Rain that gets into a robot's mast must not reach the electronics below. A flat metal plate, 338 × 345 mm with 10 mm corner radii, lies as a lid over a window in the body's moulded plastic roof, and this part seals the joint.

All sizes are from the plate's middle, x across and y along. The window is 264 × 277 with 8 mm corners, centred. Six screws pass at x ±151 and y 0 and ±155, inside steel spacers of 10 mm diameter that hold plate and roof 5 mm apart. The spacers are 9 mm long and stand on a metal frame under the 4 mm roof. They pass through 15 mm roof holes, since the roof may shift by 2.5 mm as it warms.

The moulded roof isn't quite flat. The joint is opened now and then for repair. IP55 is the aim, in sun and frost. One per robot, 100 a year.

The gap is fixed at 5 mm by the spacers, so the free choice is how much the seal is squeezed. I take closed-cell foam 7 mm thick. It is pressed in by 2 mm, or 29%, and can follow a wavy roof without pushing hard on it.

It is die-cut in one piece, so there are no joints at the corners. The inside follows the window. The outside stays 3 mm within the plate's edge, as squeezed foam bulges. That leaves a band 34 mm wide at the sides and 31 at front and rear. Round each 15 mm roof hole at least 7 mm of foam remains toward the wet side while the roof is centred. The gasket stays with the spacers, so when the roof has shifted by its full 2.5 mm, as little as 4.5 mm remains; the ring of squeezed foam is still closed.

The six holes are 9.7 mm, a little under the spacers' 10, so the foam grips them and the gasket stays in place while the plate is lowered.

The part in FreeCAD (millimetres):

```python
"""Deck gasket, drawn unsqueezed. The plate's middle lies at x 0, y -47.5, and the roof's top at z 420."""

import FreeCAD as App
import Part
from FreeCAD import Vector


def grid(us, vs):
    return [(u, v) for u in us for v in vs]


def both(u):
    return (-u, u)


DECK_Z = 420
SEAL_T = 7
DECK_WINDOW = ((-132, 132), (-186, 91))
DECK_Y = (-220, 125)
REAR_WALL_Y, FRONT_WALL_Y = -459, 144  # the screws are placed from the middle between these two
FRAME_MID = (REAR_WALL_Y + FRONT_WALL_Y) / 2
FRAME_NUT_X, FRAME_NUT_Y = 151, (-45, 110, 265)
DECK_SCREWS = grid(both(FRAME_NUT_X), [FRAME_MID + y for y in FRAME_NUT_Y])
FOOT_X = 172
MAST_WALL = 3


def window(us, vs, levels, radius, grow=0):
    """A block between two levels of z, with its upright edges rounded."""
    (u0, u1), (v0, v1) = (min(us) - grow, max(us) + grow), (min(vs) - grow, max(vs) + grow)
    low, high = levels
    block = Part.makeBox(u1 - u0, v1 - v0, high - low, Vector(u0, v0, low))
    upright = [e for e in block.Edges if abs(e.Vertexes[0].Z - e.Vertexes[1].Z) > 0.001]
    return block.makeFillet(radius + grow, upright)


def rods(d, spots, levels):
    low, high = levels
    return [Part.makeCylinder(d / 2, high - low, Vector(x, y, low)) for x, y in spots]


sheet = (DECK_Z, DECK_Z + SEAL_T)
part = window(both(FOOT_X - MAST_WALL), DECK_Y, sheet, 10, -3)
part = part.cut(window(*DECK_WINDOW, sheet, 8))
for rod in rods(9.7, DECK_SCREWS, sheet):
    part = part.cut(rod)

result = part
Part.show(result)
```
